Two battery sockets need a bulkhead across a drone's foam fuselage. Datum: x from the middle plane, z up from the ground; mm.

- Sockets: bodies 36 wide and 17 high, centred at x ±33, z 119. Each has a flange behind the bulkhead with two tapped M3 holes, 46 apart.
- The plugs pull forward, with up to 50 N on one at a time.
- Carbon longerons, 8 in diameter, run fore and aft at x ±91.7, z 106. They are already in the fuselage halves when these close sideways on the bulkhead.
- The foam walls' inner faces lie near x ±95 at z 116 and ±91 at z 133. A slot may go 5 into them. Overhead, a foam sill begins at z 129 and runs from wall to wall.
- Below, a payload 108 wide must pass up to z 105.

Dry inside, up to 50 °C. 50 a year.

A plug's pull must reach the longerons without tearing foam. Plywood glues well to both and can be laser-cut without tooling, so the bulkhead is one flat 6 mm piece, 198 wide and 39 high.

Its edges sit in slots in the walls and the sill. Notches 8.3 high open outward, so the longerons slide in from the sides as the halves close. An arch, flat at z 106 over the payload's width, leaves legs 27 wide at the foot. Its corners are rounded at 6 mm.

The socket windows have 0.3 of play, and the flanges bear on the wood from behind. Above and below each window only 5.35 and 4.35 mm of wood remain. With 50 N on one plug the bending there is about 2 N·m. Alone, those strips would see 2,000 / 58 = 34 MPa. This is the weak section, and the screwed flange bridges it.

CAD program (FreeCAD, mm):

```python
"""Plug former. Carries the two battery sockets, and hands the plugs' pull on to the longerons, the walls and the sill; it arches over the payload."""

import FreeCAD as App
import Part
from FreeCAD import Vector

SIDES = (1, -1)  # right, left
BOND = 0.3  # glue gap on a diameter or a width; it outlasts the scatter of sintered and moulded seats
THICK_PLY = 6
LONGERON_D = 8
LONGERONS = [((93, 100, 106), (89.5, -230, 106)), ((90, -200, 86), (46, -657, 86))]
PLUG_FORMER, PLUG_ARCH = (-22, THICK_PLY, [(99, 94), (99, 116), (93, 133)]), [(80, 88), (56, 106)]
PLUG = (28, 36, 17)
PLUG_X = 33
PLUG_Z = 119
PLUG_SCREWS = 46


def plate_face(outline):
    """A symmetric outline from its right-hand corners."""
    points = [Vector(x, y, 0) for x, y in outline + [(-x, y) for x, y in outline[::-1]]]
    return Part.Face(Part.makePolygon(points + points[:1]))


def former_face(former):
    """A former's outline, flat, with the aircraft's z as its y."""
    return plate_face(former[2])


def longeron_at(ends, y):
    """The longeron's x and z at y."""
    (x0, y0, z), (x1, y1, _) = ends
    return x0 + (x1 - x0) * (y - y0) / (y1 - y0), z


def longeron_notches(ends, former):
    """Open toward the wall."""
    x, z = longeron_at(ends, former[0])
    r = (LONGERON_D + BOND) / 2
    notches = []
    for s in SIDES:
        left, right = s * (x + 9.5) - 10, s * (x + 9.5) + 10
        notches.append(Part.Face(Part.Wire([
            Part.LineSegment(Vector(left, z - r, 0), Vector(right, z - r, 0)).toShape(),
            Part.Arc(Vector(right, z - r, 0), Vector(right + r, z, 0), Vector(right, z + r, 0)).toShape(),
            Part.LineSegment(Vector(right, z + r, 0), Vector(left, z + r, 0)).toShape(),
            Part.Arc(Vector(left, z + r, 0), Vector(left - r, z, 0), Vector(left, z - r, 0)).toShape(),
        ])))
    return notches


thick = PLUG_FORMER[1]
up = Vector(0, 0, thick)

former = former_face(PLUG_FORMER).extrude(up)
former = former.cut(plate_face(PLUG_ARCH).extrude(up))
# the upright edges of the arch
corners = [
    e for e in former.Edges
    if abs(e.CenterOfMass.z - thick / 2) < 0.01 and abs(e.CenterOfMass.x) <= PLUG_ARCH[0][0]
]
former = former.makeFillet(6, corners)

cuts = [notch.extrude(up) for notch in longeron_notches(LONGERONS[0], PLUG_FORMER)]
width, height = PLUG[1] + BOND, PLUG[2] + BOND
for s in SIDES:
    x = s * PLUG_X
    cuts.append(Part.makeBox(width, height, thick, Vector(x - width / 2, PLUG_Z - height / 2, 0)))
    for side in SIDES:
        cuts.append(Part.makeCylinder(1.7, thick, Vector(x + side * PLUG_SCREWS / 2, PLUG_Z, 0)))
former = former.cut(cuts)

result = former
Part.show(result)
```
